An adapter is needed between a robot's hollow tool flange and the arm that holds a welding torch. Datum: the flange's face and axis.

- Flange: 76 mm outside, bore 44, six M4 threads 10 mm deep on a 62 mm circle, and a 4 mm dowel at radius 31, 40° anticlockwise from the first thread. Seen from the front, that thread stands on the right, level with the axis. A tool may lap its rim by less than 5 mm.
- The torch cable passes the bore and is pulled out forward when it is changed.
- The torch arm's end, 32 × 12 mm, stands on a plane 10 mm ahead of the face, from 32 to 44 mm below the axis. It has two M5 threads at ±7, 38 mm below the axis.
- The arm is fitted before the adapter goes onto the robot.
- A crash pushes the nozzle sideways with 100 N, 402 mm ahead of the face.
- Spatter and dust.
- 1,500 a year.

It is a disc with a small lobe below for the torch arm, milled from 6061-T6 plate in two set-ups and anodised. At 82 mm across and 13 thick it adds little to what the wrist has to swing.

A recess of 76.04 mm laps the flange's rim by 3 mm and centres the disc; the dowel sets its angle. The opening is 46 mm, 1 mm wider all round than the flange's bore, so a cable that is pulled forward meets no edge.

The M5 screws go in from behind, so the arm is bolted on first. Their heads end 0.5 mm ahead of the flange's face, which then covers about a third of each: a loose screw can't drop out.

The six M4 heads are sunk 5 mm at the front. The crash moment is 100 × 0.402 = 40 N m. The most loaded of the six gets about 4 × 40 / (6 × 0.062) = 430 N, about an eighth of its preload of 3.5 kN.

The two M5 screws bear far more. If the nozzle is pushed up or down, the arm's end, 12 mm high, takes 100 × 0.392 = 39 N m. It tilts on its edge, 6 mm from the screws, and pulls each with up to 39 / (2 × 0.006) = 3.3 kN, over half of its preload of about 5.7 kN. The joint holds, but it can gape at the other edge during the crash.

The part in build123d (millimetres):

```python
"""Torch ring. The flange's axis is z, which looks ahead, and its face lies at z = 112; y is up, and the first M4 thread lies on +x."""

import math
from collections import namedtuple
from build123d import *

Cut = namedtuple("Cut", "kind way at spots size depth cored", defaults=[0])
MID = [(0, 0)]


def polar(r, angle, centre=(0, 0)):
    return centre[0] + r * math.cos(math.radians(angle)), centre[1] + r * math.sin(math.radians(angle))


def bolt_circle(d, count, start=0.0, centre=(0, 0)):
    return [polar(d / 2, start + 360 * k / count, centre) for k in range(count)]


def rect(u0, u1, v0, v1, r=0):
    return [(u0, v0, r), (u1, v0, r), (u1, v1, r), (u0, v1, r)]


FLANGE_X = 112
STOCK = 3
LEAD_IN = 0.5
PLAY = 0.04
TIGHT = 0.02
PITCH = {3: 0.5, 4: 0.7, 5: 0.8, 6: 1, 8: 1.25, 10: 1.5, 12: 1.75, 13.2: 1.337, 14: 2, 20: 1.5, 25: 1.5, 32: 1.5}  # 13.2 is the R1/4 pipe thread
MARK = (2, 3)
B_CROSSED = (60, 90, 13)
WRIST_BORE = 44
RACE_GAP = 0.5  # the wrist's ring gear stands off the flange, so that its screws clamp the inner ring of the bearing between them
GEAR_PILOT = (B_CROSSED[0] + TIGHT) / 2  # ground; it centres the ring gear on the end of the flange's bearing seat
RING_GEAR = [(WRIST_BORE / 2, 60, 1), (25, 60, 0.8), (25, 66, 0), (35.5, 66, 0.3), (35.5, 75, 0.3), (33, 75, 0), (33, 79, 0.3),
             (GEAR_PILOT, 79), (GEAR_PILOT, 77 - RACE_GAP, 0), (WRIST_BORE / 2, 77 - RACE_GAP)]
RING_GEAR_SCREWS = Cut("tap", "+Z", RING_GEAR[-1][1], bolt_circle(52, 6, 20), 3, 7)
FLANGE_CUTS = dict(heads=Cut("sink", "+Z", FLANGE_X, RING_GEAR_SCREWS.spots, 6, 11), screws=Cut("drill", "+Z", FLANGE_X - 11, RING_GEAR_SCREWS.spots, 3.4, 24),
                   tool=Cut("tap", "+Z", FLANGE_X, bolt_circle(62, 6), 4, 10), dowel=Cut("ream", "+Z", FLANGE_X, [polar(31, 40)], 4, 6),
                   mark=Cut("drill", "+Y", 38, [(0, 104)], *MARK))
TORCH_LEG_SCREWS = [(-7, -38), (7, -38)]
MOUNT_X = (FLANGE_X - 3, FLANGE_X + 10)
TORCH_RING = dict(pilot=Cut("seat", "-Z", MOUNT_X[0], MID, 76 + PLAY, 3), bore=Cut("sink", "-Z", FLANGE_X, MID, 46, 11), dowel=Cut("ream", "-Z", FLANGE_X, FLANGE_CUTS["dowel"].spots, 4, 10),
                  leg_heads=Cut("sink", "-Z", MOUNT_X[0], TORCH_LEG_SCREWS, 10, 8.5), leg=Cut("drill", "-Z", MOUNT_X[0] + 8.5, TORCH_LEG_SCREWS, 5.5, 4.5),
                  heads=Cut("sink", "+Z", MOUNT_X[1], FLANGE_CUTS["tool"].spots, 8, 5), screws=Cut("drill", "+Z", MOUNT_X[1] - 5, FLANGE_CUTS["tool"].spots, 4.5, 5))
ADD = Mode.ADD
CUT = Mode.SUBTRACT
AXES = {"X": Vector(1, 0, 0), "Y": Vector(0, 1, 0), "Z": Vector(0, 0, 1)}


def toward(way):
    return AXES[way[1]] * (1 if way[0] == "+" else -1)


def across(axis, level):
    """The sketch plane across an axis; it counts in the other two axes, in their order."""
    return {"X": Plane.YZ.offset(level), "Y": Plane.XZ.offset(-level), "Z": Plane.XY.offset(level)}[axis]


def seat(way, level, spot=(0, 0), turn=0):
    """A place whose z looks along way."""
    plane = across(way[1], level)
    return Plane(plane.from_local_coords(spot), plane.x_dir, toward(way)).location * Rot(0, 0, turn)


def chain(bends):
    """The face inside arcs (start, middle, end) that straight lines join."""
    edges = []
    for (a, m, b), (c, _, _) in zip(bends, bends[1:] + bends[:1]):
        if (b - a).length > 1e-6:
            edges.append(Edge.make_three_point_arc(a, m, b))
        if (c - b).length > 1e-6:
            edges.append(Edge.make_line(b, c))
    return Face(Wire(edges))


def outline(corners):
    """A polygon of corners (u, v) or (u, v, radius)."""
    points, bends = [Vector(c[0], c[1]) for c in corners], []
    for k, p in enumerate(points):
        r = corners[k][2] if len(corners[k]) > 2 else 0
        a, b = (points[k - 1] - p).normalized(), (points[(k + 1) % len(points)] - p).normalized()
        half = math.radians(a.get_angle(b)) / 2
        bends.append((p + a * (r / math.tan(half)), p + (a + b).normalized() * (r / math.sin(half) - r), p + b * (r / math.tan(half))) if r else (p, p, p))
    return chain(bends)


def wrap(circles, inset=0.0):
    """The outline of a band laid anticlockwise round circles (u, v, radius); a negative radius is a hollow."""
    rounds = [(Vector(u, v), r - inset) for u, v, r in circles]
    normals = [math.degrees(math.atan2((q - p).Y, (q - p).X) - math.acos((r - s) / (q - p).length)) for (p, r), (q, s) in zip(rounds, rounds[1:] + rounds[:1])]
    bends = []
    for k, (p, r) in enumerate(rounds):
        turn = (normals[k] - normals[k - 1]) % 360 - 360 * (r < 0)
        bends.append(tuple(p + Vector(polar(r, normals[k - 1] + turn * f)) for f in (0, 0.5, 1)))
    return chain(bends)


def disc(d, centre=(0, 0)):
    return Face(Wire.make_circle(d / 2, Plane(origin=centre)))


def prism(axis, start, end, shape, mode=ADD, taper=0.0):
    face = across(axis, start) * (outline(shape) if isinstance(shape, list) else shape)
    onward = AXES[axis] * math.copysign(1, end - start)
    return extrude(-face if taper and face.normal_at().dot(onward) < 0 else face, abs(end - start), onward, taper=taper, mode=mode)


def spun(axis, corners, centre=(0, 0), mode=ADD):
    """Corners (radius, level, fillet) revolved about an axis."""
    plane = across(axis, 0)
    origin = plane.from_local_coords(centre)
    return revolve(Plane(origin, plane.x_dir, plane.x_dir.cross(AXES[axis])) * outline(corners), Axis(origin, AXES[axis]), mode=mode)


def machine(*cuts):
    """Takes faces, seats and holes out of the part that is being built."""
    for cut in cuts:
        axis, out = cut.way[1], 1 if cut.way[0] == "+" else -1
        if cut.kind in ("face", "edge"):
            for spot in cut.spots:
                prism(axis, cut.at, cut.at + out * cut.depth, Pos(*spot) * outline(cut.size) if isinstance(cut.size, list) else disc(cut.size, spot), CUT)
            continue
        if cut.kind == "slot":
            shape = Pos(*cut.spots[0]) * outline(cut.size)
            prism(axis, cut.at, cut.at - out * cut.depth, shape, CUT)
            prism(axis, cut.at, cut.at - out * LEAD_IN, Face(shape.outer_wire().offset_2d(LEAD_IN)), CUT, 45)
            continue
        r = cut.size / 2
        if cut.kind == "seam":
            spun(axis, rect(r, r + STOCK, *sorted((cut.at, cut.at - out * cut.depth))), cut.spots[0], CUT)
            continue
        profile = [(0, 0), *([(r + LEAD_IN, 0), (r, -LEAD_IN)] if cut.kind in ("seat", "ream") else [(r, 0)]), (r, -cut.depth)]
        if cut.kind == "tap":
            core = r - PITCH[cut.size] / 2
            profile += [(core, -cut.depth), (core, -cut.depth - 2 * PITCH[cut.size])]
        tool = Solid.revolve(Plane.XZ * outline([*profile, (0, profile[-1][1])]), 360, Axis.Z)
        add([seat(cut.way, cut.at, spot) * tool for spot in cut.spots], mode=CUT)


RING_OUTLINE = [(0, 0, 41), (-9, -38, 8), (9, -38, 8)]

with BuildPart() as ring:
    prism("Z", *MOUNT_X, wrap(RING_OUTLINE))
    machine(*TORCH_RING.values())

result = ring.part
```
